- A small platform between two upright side plates. It ties them together and carries a lamp bar and a camera.
- Datum: the face under the bar, z = 0, midway between the plates; y points outboard.
- Side plates: inner faces 86 mm apart, 3.4 mm holes at y = -34 and 4, z = -3.
- Bar: 25 mm wide about y = 0, M4 screws at x = ±31, y = -5.
- Camera: 52 × 25 mm about y = -26, M3 screws at x = ±21. Its 3 mm cable goes down at x = -36, y = -26, through a grommet for an 8 mm hole in 6 mm plate.
- Room: screw heads below at z = -7; a cover behind at y = -48.
- Load: about 0.25 kg of fittings.
- Splashed and submerged in sea water. 60 a year.

The load is small; what sets the shape is the screws that enter from the sides. M3 threads in the edge need metal round them, and 6 mm of thickness leaves 1.5 mm above and below. It also suits the grommet and stays 1 mm clear of the screw heads underneath.

I mill the deck from 6061-T6 flat bar and tap its ends in a jig. Folded sheet would be lighter, but would have no edge to tap. Anodising protects it.

The plate is 86 by 57.5 mm. Along its inboard edge runs a lip, 6 mm thick and rising 9 mm over the plate, which stiffens the span between the side plates. It stands 0.5 mm behind the camera and 3 mm from the cover. The bar's and camera's holes are threaded, so both come off from above without loose nuts.

CAD program (CadQuery, mm):

```python
"""Deck. The face under the bar, the brief's z = 0, lies at z = 241 here; x and y are the brief's."""

import cadquery as cq

PITCH = {3: 0.5, 4: 0.7, 5: 0.8, 6: 1, 8: 1.25, 10: 1}
YOKE_W = 86
BRACKET_BACK = -45
BRACKET_Z = 235
BAR_Z = 241
DECK_BOLTS = ((-34, 238), (4, 238))
BAR_W = 25
BAR_SCREW = 31
CAMERA_Y = -26
CAMERA_SCREW = 21
CAMERA_HOLE = (-36, -26)


def tapped(plane, spots, d, depth):
    """A blind thread, with two pitches of core hole under it."""
    thread = plane.pushPoints(spots).circle(d / 2).extrude(depth)
    end = plane.workplane(offset=depth)
    core = 2 * PITCH[d] if depth > 0 else -2 * PITCH[d]
    return thread.union(end.pushPoints(spots).circle((d - PITCH[d]) / 2).extrude(core, combine=False))


base = cq.Workplane("XY", origin=(0, BRACKET_BACK, BRACKET_Z))
deck = base.box(YOKE_W, BAR_W / 2 - BRACKET_BACK, BAR_Z - BRACKET_Z, centered=(True, False, False)).union(
    base.box(YOKE_W, 6, 15, centered=(True, False, False))
)

for spots, d in (([(-BAR_SCREW, -5), (BAR_SCREW, -5)], 4), ([(-CAMERA_SCREW, CAMERA_Y), (CAMERA_SCREW, CAMERA_Y)], 3), ([CAMERA_HOLE], 8)):
    deck = deck.cut(
        cq.Workplane("XY", origin=(0, 0, BRACKET_Z)).pushPoints(spots).circle(d / 2).extrude(BAR_Z - BRACKET_Z)
    )

for side in (-1, 1):
    deck = deck.cut(tapped(cq.Workplane("YZ", origin=(side * YOKE_W / 2, 0, 0)), DECK_BOLTS, 3, -side * 8))

result = deck
```
